- Protects electrical leads where they pass through a satellite's sandwich deck.
- The deck is 25 mm thick, with two thin aluminium skins. The hole through it is 36 mm.
- The largest bundle has four leads, of 4, 5, 8 and 8 mm, and measures 21 mm across. It needs at least 4 mm of room all round while it is drawn in.
- Equipment feet lie flat over the hole, so nothing may stand proud of either skin.
- Launch shakes the leads against the edge; afterwards nothing moves.
- Vacuum.
- Two a year.

The skins' cut edges are what would chafe a lead, so the bush lines the full 25 mm and ends flush with both faces. A flange would hold it better, but would lift the equipment's foot. It is potted into the panel instead.

PA6 is softer than the leads' wire and insulates them from the skins. For two pieces a year I turn and bore them from rod. In vacuum PA6 gives up the water that it has drawn from the air, some 2.5%, and shrinks by about 0.6%. That is 0.2 mm across, and could tear the bush off its resin, which alone holds it. Drying it before potting wouldn't last: in the months before launch it would draw the water back, and grow 0.15 mm longer, proud of the skins. So PA6 doesn't suit the vacuum, and the rod must be PEEK instead, which takes up only some 0.5% even when soaked. It insulates too, and I roughen its outside for the resin.

The outside is 35.9 mm, a close fit for resin in the 36 mm hole. A wall of about 2 mm leaves a bore of 32 mm, and so 5.5 mm round the bundle. Both mouths have a 0.8 mm chamfer, so that no sharp edge meets a lead where it bends away. Smaller chamfers outside help the bush into its hole.

CAD program (build123d, mm):

```python
"""Wide cable bush."""

from build123d import *

SKIN, CORE = 2, 21
PANEL = CORE + 2 * SKIN
LOOM_PORT = 86
CABLE_HOLE = 16
BUSHES, BUSH_WALL = {"Cable bush": CABLE_HOLE, "Wide cable bush": 2 * CABLE_HOLE, "Loom bush": LOOM_PORT}, 2  # potted where leads pass a sandwich panel


def bores(*holes):
    """Cutters for holes given as (mouth, direction, diameter, depth)."""
    return [Solid.make_cylinder(d / 2, depth, Plane(at, z_dir=way)) for at, way, d, depth in holes]


def turned(profile, *holes):
    with BuildPart() as part:
        with BuildSketch(Plane.XZ):
            with BuildLine():
                Polyline(profile, close=True)
            make_face()
        revolve(axis=Axis.Z)
        if holes:
            add(bores(*holes), mode=Mode.SUBTRACT)
    return part.part


def bush_profile(name):
    bore, outside = BUSHES[name] / 2, BUSHES[name] / 2 + BUSH_WALL - 0.05
    return [(bore + 0.8, 0), (outside - 0.4, 0), (outside, 0.4), (outside, PANEL - 0.4), (outside - 0.4, PANEL), (bore + 0.8, PANEL), (bore, PANEL - 0.8), (bore, 0.8)]


result = turned(bush_profile('Wide cable bush'))
```
